This is the lower deck of a six-rotor spraying drone's body. It ties six arms and four legs together. Datum: the plate's centre, x sideways, y aft, arms every 60° from x.

- Each arm clamp: four M4 bolts, 90 and 134 mm out and 25 mm either side of the arm, plus an M4 screw 90 mm out on the arm's line.
- Legs: centres at (±112.9, ±70), four M4 screws each on an 18 mm square.
- Circuit board: M3 posts on a 55 mm radius at 30°, 150°, 210° and 330°.
- Battery socket: M3 at (112, 38) and (112, -18).
- 26 mm cable grommet at the centre; M20 gland at (0, 100).
- The shell's flat floor below reaches 148 mm toward the arms and just over 153 mm between them, but 162 mm at the nose and 157 mm at the tail, where 3 mm drain holes sit 158 and 155.5 mm out.
- Each arm pulls outward with 1.6 kN; a hard landing puts 45 N m into a leg's screws.
- Live battery terminals lie 8.5 mm above. Damp air.
- 200 a year.

Everything bolts flat against its two faces, so this is a flat plate with holes. I rout it from 3 mm phenolic laminate. It insulates under the live board, does not corrode, and needs no tool at 200 a year.

The outline has twelve sides: 146 mm from the centre toward the arms and 153 mm between them. That fills the shell's flat floor, but for a strip at nose and tail that keeps the drain holes open, and leaves material outside the outer leg screws.

An arm's 1.6 kN on four M4 bolts bears at 1,600 / (4 × 4 × 3) = 33 MPa. The 45 N m of a landing, shared by two screws 18 mm from the other two, pulls each with about 1,250 N. Under a 7.6 mm button head that presses at 42 MPa. Bending of the plate round the leg seats still needs a drop test.

M4 holes are 4.5 mm and M3 holes 3.4 mm, so all the patterns go together without reaming.

The part in FreeCAD (millimetres):

```python
"""Bottom plate."""

import math
import FreeCAD as App
import Part
from FreeCAD import Vector

ARM_Z = 490                     # height of the arms' axes over the ground
ARM_STEP = 60
CLEAR = {2.5: 2.9, 3: 3.4, 4: 4.5, 5: 5.5}
SHELL_DEPTH = 33
PLATE_T = 3
PLATE_FLAT, PLATE_CORNER = 146, 153
CLAMP_RADII = (90, 134)
CLAMP_BOLT_Y = 25
BOARD_SCREW_R = 55
BOARD_SCREWS = [(BOARD_SCREW_R * math.cos(math.radians(a)), BOARD_SCREW_R * math.sin(math.radians(a))) for a in (30, 150, 210, 330)]
GROMMET_D = 26
SOCKET_AT = (112, 10)
SOCKET_SCREW_Y = 28
GLAND_AT = (0, 100)
GLAND_D = 20
SKID_X = 272
FOAM_D = 40
LEG_Y = 70
SPLAY = 20
SKID_Z = FOAM_D / 2
LEG_REACH = (ARM_Z - SHELL_DEPTH - SKID_Z) / math.cos(math.radians(SPLAY))
LEG_TOP_X = SKID_X - LEG_REACH * math.sin(math.radians(SPLAY))
SEAT_SCREW = 9


def twelve_sides(flat, corner, nose, tail, radius, height):
    """The body's plan: a side square to each arm, and one between each two."""
    sides = [(math.radians(a), flat if a % ARM_STEP == 0 else {90: tail, 270: nose}.get(a, corner)) for a in range(0, 360, 30)]
    corners = [Vector((p * math.sin(b) - q * math.sin(a)) / math.sin(b - a), (q * math.cos(a) - p * math.cos(b)) / math.sin(b - a), 0)
               for (a, p), (b, q) in zip(sides, sides[1:] + sides[:1])]
    body = Part.Face(Part.makePolygon(corners + corners[:1])).extrude(Vector(0, 0, height))
    upright = [e for e in body.Edges if e.BoundBox.ZLength > height / 2]
    return body.makeFillet(radius, upright)


def round_arms(points):
    """Points of one arm's sector, repeated for all six."""
    turned = [App.Rotation(Vector(0, 0, 1), ARM_STEP * k).multVec(Vector(x, y, 0)) for k in range(6) for x, y in points]
    return [(v.x, v.y) for v in turned]


CLAMP_BOLTS = round_arms([(r, y) for r in CLAMP_RADII for y in (CLAMP_BOLT_Y, -CLAMP_BOLT_Y)])
INDEX_SCREWS = round_arms([(CLAMP_RADII[0], 0)])
SEAT_SCREWS = [(sx * LEG_TOP_X + dx, sy * LEG_Y + dy) for sx in (1, -1) for sy in (1, -1) for dx in (SEAT_SCREW, -SEAT_SCREW) for dy in (SEAT_SCREW, -SEAT_SCREW)]
SOCKET_SCREWS = [(SOCKET_AT[0], SOCKET_AT[1] + s * SOCKET_SCREW_Y) for s in (1, -1)]
GLAND_HOLE = GLAND_D + 0.4


def floor_openings(bolt_hole):
    """What passes both the bottom plate and the shell's floor."""
    openings = []
    for points, d in ((CLAMP_BOLTS + INDEX_SCREWS, bolt_hole), (SEAT_SCREWS, CLEAR[4]), (BOARD_SCREWS + SOCKET_SCREWS, CLEAR[3]), ([GLAND_AT], GLAND_HOLE), ([(0, 0)], GROMMET_D)):
        for x, y in points:
            openings.append(Part.makeCylinder(d / 2, PLATE_T + 2, Vector(x, y, -1)))
    return openings


plate = twelve_sides(PLATE_FLAT, PLATE_CORNER, PLATE_CORNER, PLATE_CORNER, 45, PLATE_T)
plate = plate.cut(floor_openings(CLEAR[4]))

result = plate
Part.show(result)
```
